The cabinet under a robot bar needs a floor that carries the controller and keeps dirt out. Coordinates: x across, y to the rear, from the cabinet's centre.
- It lies on the frame's lower rails: all round except at the two front corners, and across at x 0 and ±535.
- Outer skins: inner faces at x ±838.5 and y ±528.5, front corners of 208.5 mm radius.
- It is lowered over 38.1 mm square posts that are already welded in, with weld beads at their feet. Centres: (±490, −509), (0, −493), (±819, −301), (±535, −301), (±170, 509), (±819, 509).
- Controller: 9 kg, with four M4 screws from above at x −450 ± 201, y 270 ± 140. The underside can't be reached later.
- One per cabinet, 60 a year.

The rails do the carrying, and the controller's feet stand on either side of one, so 1.9 mm DC01 sheet is enough. It is laser-cut and left flat, since a folded rim would only collide with posts and skins.

The outline is 1668 × 1048 mm with 204 mm front corners, which leaves 4.5 mm to the skins all round. Each post gets a cut-out 12 mm larger than itself: 6 mm on every side lets the sheet drop past the weld beads. Most of these break through the edge. The one for the middle front post would leave a 6 mm sliver in front, so a second cut opens it.

The sheet alone wouldn't keep dirt out. At each front corner no rail lies under the 4.5 mm gap, so some 320 mm of it would be open to below, and so would 6 mm wide strips beside the posts. Once the skins are on and painted, and before the controller goes in, these gaps are closed from above with polyurethane sealant over foam cord, 6 mm thick at the corners and 8 mm at the posts. Either cord is a third thicker than its gap, so it stays put while the sealant cures.

Four 5.4 mm holes take M4 clinch nuts, pressed in from below before the floor goes in. After that the controller is screwed down from above only.

The part in build123d (millimetres):

```python
"""Floor."""

import math
from dataclasses import dataclass
from build123d import *

def corners(x, y):
    return [(x, y), (-x, y), (-x, -y), (x, -y)]


PITCH = {2: 0.4, 2.5: 0.45, 3: 0.5, 4: 0.7, 5: 0.8, 6: 1, 8: 1.25, 10: 1.5}
CLINCH = {3: (4.2, 6.3, 1.5), 4: (5.4, 7.9, 2)}  # a clinch nut's shank, body and height
TOP_W = 1720
TOP_D = 1100
TOP_R = 230
OVERHANG = 20
SKIN_T = 1.52
SKIN_X, SKIN_Y, SKIN_R = TOP_W / 2 - OVERHANG, TOP_D / 2 - OVERHANG, TOP_R - OVERHANG
TUBE = 38.1
RAIL_X = SKIN_X - SKIN_T - TUBE / 2
RAIL_Y = SKIN_Y - SKIN_T - TUBE / 2
STUB_Y = SKIN_R - SKIN_Y + TUBE / 2  # where the round corners end, and the front skin meets the end panels
CASTER_X = 535
FLOOR_T = 1.9
ROBOT_RAIL_X = 170
DOOR_POST_X = 490
DOOR_RIM = 18
CONTROLLER, CONTROLLER_AT = (380, 360, 160), (-450, 270)
CONTROLLER_SCREWS = corners(CONTROLLER[0] / 2 + 11, 140)


@dataclass
class Holes:
    """A pattern of holes that go into a face. A tapped hole's depth is its thread's; a blind one is drilled three pitches further."""
    face: Plane
    spots: list
    d: float
    depth: float
    kind: str = "drill"  # drill, ream or tap
    blind: bool = False
    counterbore: tuple = None  # diameter, depth
    countersink: float = 0

    @property
    def places(self):
        return [self.face.location * Pos(x, y) for x, y in self.spots]

    @property
    def drill_depth(self):
        return self.depth + (3 * PITCH[self.d] if self.kind == "tap" else 1 if self.kind == "ream" else 0) * self.blind

    @property
    def drill_d(self):
        return {"drill": self.d, "ream": round(self.d - 0.1, 1) if self.d < 13 else round(self.d) - 0.5}.get(self.kind) or round(self.d - PITCH[self.d] + 0.001, 2 if self.d < 3 else 1)

    @property
    def threads(self):
        return [{"male": False, "d": self.d, "pitch": PITCH[self.d], "from": point(at), "to": point(at, z=-self.depth)} for at in self.places if self.kind == "tap"]


def point(at, x=0.0, y=0.0, z=0.0):
    return [round(v, 4) for v in (at * Pos(x, y, z)).position]


def top(z):
    return Plane.XY.offset(z)


def chamfered(points):
    """A closed outline; a third number at a corner is its chamfer."""
    out = []
    for before, here, after in zip(points[-1:] + points[:-1], points, points[1:] + points[:1]):
        if len(here) == 2:
            out.append(here)
        else:
            out += [tuple(h + (o - h) * here[2] / math.dist(here[:2], other[:2]) for h, o in zip(here[:2], other)) for other in (before, after)]
    return out


def outline(points):
    """A flat face; a third number at a corner is its radius."""
    with BuildSketch(mode=Mode.PRIVATE) as sketch:
        Polygon(*[p[:2] for p in points], align=None)
        for x, y, radius in (p for p in points if len(p) == 3):
            fillet(sketch.vertices().sort_by_distance((x, y, 0))[0], radius)
    return sketch.sketch


def spun(profile):
    with BuildPart(mode=Mode.PRIVATE) as solid:
        with BuildSketch(Plane.XZ):
            Polygon(*chamfered(list(profile)), align=None)
        revolve(axis=Axis.Z)
    return solid.part


def drill(*patterns):
    for holes in patterns:
        r, mouth = holes.d / 2, [(holes.d / 2, 0)]
        if holes.counterbore:
            mouth = [(holes.counterbore[0] / 2, 0), (holes.counterbore[0] / 2, -holes.counterbore[1]), (r, -holes.counterbore[1])]
        if holes.countersink:
            mouth = [(holes.countersink / 2, 0), (r, r - holes.countersink / 2)]
        core = [(holes.drill_d / 2, -holes.depth), (holes.drill_d / 2, -holes.drill_depth)] if holes.blind and holes.kind == "tap" else []
        tool = spun([(0, 0), *mouth, (r, -holes.depth if core else -holes.drill_depth), *core, (0, -holes.drill_depth - 0.3 * holes.drill_d * holes.blind)])
        add([tool.moved(at) for at in holes.places], mode=Mode.SUBTRACT)


POSTS = {"Door post": [(side * DOOR_POST_X, -RAIL_Y) for side in (1, -1)],
         "Rear post": [(side * x, RAIL_Y) for side in (1, -1) for x in (RAIL_X, ROBOT_RAIL_X)] + [(CASTER_X, STUB_Y), (-CASTER_X, STUB_Y)],  # the last two carry the electrical panel
         "Post": [(RAIL_X, STUB_Y), (-RAIL_X, STUB_Y), (0, DOOR_RIM - SKIN_Y + TUBE / 2)]}  # the last one is the doors' stop


def floor_holes():
    return [Holes(top(FLOOR_T), [(CONTROLLER_AT[0] + x, CONTROLLER_AT[1] + y) for x, y in CONTROLLER_SCREWS], CLINCH[4][0], FLOOR_T)]


# Where no rail lies below, the gaps to skins and posts are sealed over foam cord after painting
x, y, radius = SKIN_X - 6, SKIN_Y - 6, SKIN_R - 6
with BuildPart() as floor:
    with BuildSketch():
        add(outline([(x, y), (-x, y), (-x, -y, radius), (x, -y, radius)]))
        with Locations(*(spot for spots in POSTS.values() for spot in spots), (0, -RAIL_Y)):
            RectangleRounded(TUBE + 12, TUBE + 12, 3, mode=Mode.SUBTRACT)
    extrude(amount=FLOOR_T)
    drill(*floor_holes())

result = floor.part
```
